- In a vibrating feeder bowl, move loose parts from the middle out to the track that climbs the wall.
- Datum: the bowl's axis, at the top face of its flat stainless bottom plate.
- In the middle stands a hub, 50 mm across and 16 mm high. An M10 screw with a 20 mm washer clamps the floor on it.
- The track starts at bottom level; its inner edge is at 125 mm radius.
- Parts: steel, 22 x 15 x 15 mm, 27 g, tipped in by hand.
- The bowl shakes at 60 Hz. Its inside gets a sprayed polyurethane lining after assembly.
- Ten a year.

The hub sets the height at the centre and the track sets the radius at the rim, so the floor becomes a shallow cone. It falls 16 mm between radii of 27 and 122 mm, a slope of about 10 degrees, which leads shaken parts outwards. The rim stops nearly 3 mm short of the track.

The middle is flat to just beyond the hub's 25 mm radius, so washer, floor and hub clamp face to face. An 11 mm hole clears the screw. A 10 mm bend radius leads from flat to cone.

Spinning makes this shape from one disc over a simple form, with no seam to dress before lining. Ten a year would not repay a press tool. The sheet is 1.5 mm stainless steel 304, which welds to the bottom plate.

The part in CadQuery (millimetres):

```python
"""Bowl floor, drawn upside down: z = 0 is the underside of its flat middle, 16 mm above the bottom plate's top face, and z points down to the plate."""

import math

import cadquery as cq

CLEARANCE = {3: 3.4, 4: 4.5, 5: 5.5, 6: 6.6, 8: 9, 10: 11, 12: 13.5}
HUB_D = 50
HUB_H = 16
FLOOR_T = 1.5
FLOOR_R = 122
BEND_R = 10

hole_r = CLEARANCE[10] / 2
corner_r = HUB_D / 2 + 2
slope = math.atan2(HUB_H, FLOOR_R - corner_r)
sin, cos = math.sin(slope), math.cos(slope)
flat_r = corner_r - BEND_R * math.tan(slope / 2)  # where the flat middle meets the bend
outer_bend = BEND_R + FLOOR_T

result = (
    cq.Workplane("XZ")
    .moveTo(hole_r, 0)
    .lineTo(flat_r, 0)
    .tangentArcPoint((flat_r + BEND_R * sin, BEND_R - BEND_R * cos), relative=False)
    .lineTo(FLOOR_R, HUB_H)
    .lineTo(FLOOR_R + FLOOR_T * sin, HUB_H - FLOOR_T * cos)
    .lineTo(flat_r + outer_bend * sin, BEND_R - outer_bend * cos)
    .tangentArcPoint((flat_r, -FLOOR_T), relative=False)
    .lineTo(hole_r, -FLOOR_T)
    .close()
    .revolve(360, (0, 0, 0), (0, 1, 0))
)
```
